Behind each push handle of a charging cart, a reinforcement lies against the inside of a 1.2 mm steel side panel and spreads the handle's load. From its centre, four M6 bolts with nuts 10 mm across flats pass through at 162 mm either way along and 22 mm up and down; the panel is flat for 277 mm either way along, and there is room for 39 mm below, 48 mm above and 45 mm inward. A hand may lift with 400 N at 49 mm outside the panel, or push with 300 N at 49.5 mm above the centre; the yearly need is 6,000.

The lift pulls hardest on the bolts: 400 x 49 = 19,600 N mm, or 19,600 / 44 = 445 N shared by the bolts that are pulled. A thin panel would dish under that or under the push, so the reinforcement has to add bending stiffness as well as thickness.

A hat section in 1.2 mm DC01 steel does this at little weight. It is 64 mm wide and 10 mm high, with about 1,440 mm⁴, against 9 mm⁴ for a flat strip of the same width. Roll forming suits one constant section, and the four 6.6 mm holes are pierced in it.

The bolts pass through the flat flanges, not the crown, so each nut clamps sheet on sheet. About 19 mm of flat on each side holds the nut clear of the bend and leaves room for spot welds. The length of 540 mm takes the load out towards the panel's folded edges.

The model, in FreeCAD:

```python
"""Backer."""

import FreeCAD as App
import Part
from FreeCAD import Vector

T = 1.2
M6_HOLE = 6.6
HAT_W = 64
HAT_CROWN = 22
HAT_H = 10
BACKER_L = 540
HANDLE_L = 410
BRACKET_W = 32
BOLT_AT = 11
BOLT_PITCH = 44
BOLT_Y = HANDLE_L / 2 - BRACKET_W - BOLT_AT

length = BACKER_L
outer = (HAT_CROWN + T) / 2
inner = (HAT_CROWN - T) / 2

# The hat section, with square corners
half = [(HAT_W / 2, T), (outer, T), (outer, HAT_H)]
under = [(inner, HAT_H - T), (inner, 0), (HAT_W / 2, 0)]
outline = (
    half
    + [(-y, z) for y, z in reversed(half)]
    + [(-y, z) for y, z in reversed(under)]
    + under
)
points = [Vector(-length / 2, y, z) for y, z in outline]
profile = Part.Face(Part.makePolygon(points + points[:1]))
section = profile.extrude(Vector(length, 0, 0))


def bends(shape, low, high):
    """Picks bend edges by their depth from the nearer of the bottom and the top."""

    def pick(edge):
        c = edge.CenterOfMass
        lengthwise = abs(c.x) < length / 4
        return (
            lengthwise
            and abs(c.y) < HAT_W / 2 - T
            and low < min(c.z, HAT_H - c.z) < high
        )

    return [edge for edge in shape.Edges if pick(edge)]


# Bends, with an inside radius of one thickness
section = section.makeFillet(2 * T, bends(section, -T / 2, T / 2))
section = section.makeFillet(T, bends(section, T / 2, 1.5 * T))

# Bolt holes through the flanges
holes = [
    Part.makeCylinder(M6_HOLE / 2, 5, Vector(x, y, -2.5))
    for x in (-BOLT_Y, BOLT_Y)
    for y in (-BOLT_PITCH / 2, BOLT_PITCH / 2)
]

result = section.cut(holes)
Part.show(result)
```
